This piece goes between a ball screw's bearing support and the post that carries it. The post is 45 mm wide, upright, with a single slot for M8 nuts down the middle of its face. The support is 88 mm high. Its centre height is 34 mm, and it is held by four M8 screws, 70 mm apart along the post and 19 mm across. Their tips may come within 1 mm of the post. The screw's axis has to lie 46 mm in front of the post's face, level with the middle of the support. Thrust along the screw, across the post, peaks at 1,600 N. Splashes reach it now and then. We use ten a year.

Four screws 19 mm apart across can't reach one slot, so the support needs a plate with its own threads. The heights leave 46 - 34 = 12 mm for it. Four M8 threads go right through and hold 11 mm of screw.

The pad's own two M8 screws go into the post's slot. They stand 56 mm above and below the middle, which keeps their heads 5.5 mm clear of the support. That sets the length of 140 mm.

Thrust tries to tip the pad over its long edge: 1,600 N × 46 mm is 74 N m. At 40 mm width the screws have 20 mm of lever, so each must clamp with at least 1.9 kN. Friction asks for more, about 5.3 kN each at 0.15, which an M8 gives.

It is milled from 6061, drilled and tapped in the vise, and anodised.

The model, in CadQuery:

```python
"""Support pad."""

import cadquery as cq

CLEAR = {3: 3.4, 4: 4.5, 5: 5.5, 6: 6.6, 8: 9, 10: 11}
PAD_W, PAD_L, PAD_T, PAD_HOLES = 40, 140, 12, [(0, -56), (0, 56)]
SUPPORT_HOLES = [(x, y) for x in (-9.5, 9.5) for y in (-35, 35)]

result = (
    cq.Workplane("XY")
    .rect(PAD_W, PAD_L)
    .extrude(PAD_T)
    .edges("|Z")
    .fillet(6)
    .faces(">Z")
    .workplane(origin=(0, 0, PAD_T))
    .pushPoints(PAD_HOLES)
    .hole(CLEAR[8])
    .faces(">Z")
    .workplane(origin=(0, 0, PAD_T))
    .pushPoints(SUPPORT_HOLES)
    .hole(8)
)
```
